A glass encoder disc has to be fixed to the end of a motor shaft that turns at up to 3,000 rpm, and its height must be repeatable. The shaft's end is 5.99 mm thick and has a flat, 5.5 mm across, that begins 0.8 mm above the shim on which this part rests; taking that shim's face as datum, the shaft ends at 7.7 mm and the disc's underside must lie at 7.0 mm. The disc measures 20 mm outside, 9.2 mm in its bore and 0.7 mm in thickness, carries its lines at 7.95 mm radius and faces a sensor 0.75 mm above it, while an M3 x 4 set screw is reached from the side at 2.8 mm; the yearly need is 6,000.

If the disc's seat is not square to the bore, the sensing gap changes with every turn. Both are therefore cut in one chucking from brass bar, which turns cleanly and taps well.

The bore is 6 mm, a close fit on the shaft. The body is 13 mm across, so its 3.5 mm wall gives the set screw seven turns of thread, and the 4 mm screw ends level with the outside when it presses on the flat.

A flange 16 mm across and 1.5 mm thick carries the glass out to the circle of lines. The disc's bore has 0.1 mm of play all round a 9 mm spigot. This is wanted: the disc is centred on its lines, and then the glue sets. The spigot is 1 mm high and stands 0.3 mm above the disc, still below the sensor.

The model, in CadQuery:

```python
"""Encoder hub."""

import cadquery as cq

LEAD_IN = 0.3
HUB_D = 13
HUB_BORE = 6
HUB_BODY = 5.5
HUB_FLANGE = (16, 1.5)
HUB_SPIGOT = (9, 1)
SET_SCREW_Z = 2.8


def hub_profile():
    flange, spigot = HUB_BODY + HUB_FLANGE[1], HUB_BODY + HUB_FLANGE[1] + HUB_SPIGOT[1]
    return [(HUB_D / 2 - LEAD_IN, 0), (HUB_D / 2, LEAD_IN), (HUB_D / 2, HUB_BODY), (HUB_FLANGE[0] / 2, HUB_BODY), (HUB_FLANGE[0] / 2, flange),
            (HUB_SPIGOT[0] / 2, flange), (HUB_SPIGOT[0] / 2, spigot - LEAD_IN), (HUB_SPIGOT[0] / 2 - LEAD_IN, spigot)]


profile, bore = hub_profile(), HUB_BORE / 2
hub = (
    cq.Workplane("XZ")
    .polyline([(bore, LEAD_IN), (bore + LEAD_IN, 0), *profile, (bore, profile[-1][1])])
    .close()
    .revolve(360, (0, 0), (0, 1))
)
set_screw = cq.Workplane("XZ", origin=(0, 0, SET_SCREW_Z)).circle(1.5).extrude(-HUB_D)

result = hub.cut(set_screw)
```
